- Covers the cables on one side of a robot's elbow, while a hose carrier stands on posts that pass through it.
- Datum: the elbow axis, x pointing away from the shoulder, and the flat rim it sits on. Seen from outside with x to the left, the second coordinate, z, points up.
- Rim outline: 67 mm radius at the axis and 16 mm radius at (−283, 64) and (−283, −14), joined by tangents.
- M4 threads at (−294, 25), (−205, 71.4), (−105, 66.8), (−205, −35.3), (−105, −48.6) and (44, ±44).
- Hexagon posts, 12.5 mm across flats, at (−169, −8), (−117, −11) and (−117, 14). They carry a plate whose underside is 16 mm above the rim.
- A cable drum of 29 mm radius on the axis turns up to 9 mm above the rim.
- Light knocks only; 100 a year.

Height decides this cover: it must pass over a drum at 9 mm and stay under a plate at 16 mm. I make it 13.5 mm high with a 2.5 mm wall. That leaves 2 mm over the drum and 2.5 mm under the plate.

The three posts pass through 16 mm holes. Their corners measure 14.4 mm, so the cover never touches them and carries no hose load. It lifts off once the plate is away.

PA12, laser-sintered, smoothed and painted, needs no tool for this long, uneven outline. The edge has an 8 mm bevel, and the seven screw heads are partly sunk into it on 11 mm bosses. Under each head 4.5 mm of nylon remains, so an M4 × 12 screw reaches 7.5 mm into the rim.

CAD program (CadQuery, mm):

```python
"""Elbow cable cover. The elbow axis runs along y at x = 605, z = 0; the rim is at y = 86, and the cover rises from it toward +y. The brief's coordinates are x - 605 and z."""

import math
import cadquery as cq


def polar(r, angle, about=(0, 0)):
    return about[0] + r * math.cos(math.radians(angle)), about[1] + r * math.sin(math.radians(angle))


CLEAR = 4.5  # M4
HEAD = 7  # ISO 4762
UPPER_ARM = 605
J3_AT = (UPPER_ARM, 0)
shape = [(*J3_AT, 67), (322, 64, 16), (322, -14, 16)]
rim, cover, bevel, t = 86, 99.5, 8, 2.5
screws = [(311, 25), (400, 71.4), (500, 66.8), (400, -35.3), (500, -48.6), polar(62, 45, J3_AT), polar(62, -45, J3_AT)]
HOSE_POSTS = [(436, -8), (488, -11), (488, 14)]


def discs(d, points, a, b):
    """Cylinders along y, from a up to b."""
    return cq.Workplane("XZ", origin=(0, a, 0)).pushPoints(points).circle(d / 2).extrude(a - b)


def outline(y, grow=0):
    """A band drawn tight round circles (x, z, r), which are listed anticlockwise."""
    pairs = list(zip(shape, shape[1:] + shape[:1]))
    normals = [math.degrees(math.atan2(b[1] - a[1], b[0] - a[0]) - math.acos((a[2] - b[2]) / math.dist(a[:2], b[:2]))) for a, b in pairs]
    w = cq.Workplane("XZ", origin=(0, y, 0)).moveTo(*polar(shape[0][2] + grow, normals[0], shape[0]))
    for (a, b), here, after in zip(pairs, normals, normals[1:] + normals[:1]):
        r, turn = b[2] + grow, (after - here) % 360
        w = w.lineTo(*polar(r, here, b)).threePointArc(polar(r, here + turn / 2, b), polar(r, here + turn, b))
    return w.close()


sections = [(rim, -t), (cover - bevel - 1.5, -t), (cover - t, -bevel - 1.5)]
room = cq.Workplane(obj=cq.Solid.makeLoft([outline(y, grow).val() for y, grow in sections], True))
room = room.cut(discs(HEAD + 4, screws, rim, cover))  # screw bosses

result = (
    outline(rim)
    .extrude(rim - cover)
    .faces(">Y")
    .edges()
    .chamfer(bevel)
    .edges()
    .filter(lambda e: e.BoundingBox().ylen < 0.01 and e.Center().y > rim + 1)
    .fillet(0.8 * bevel)
    .cut(room)
    .cut(discs(HEAD + 1, screws, cover - bevel - 1, cover))
    .cut(discs(CLEAR, screws, rim, cover))
    .cut(discs(16, HOSE_POSTS, rim, cover))
)
```
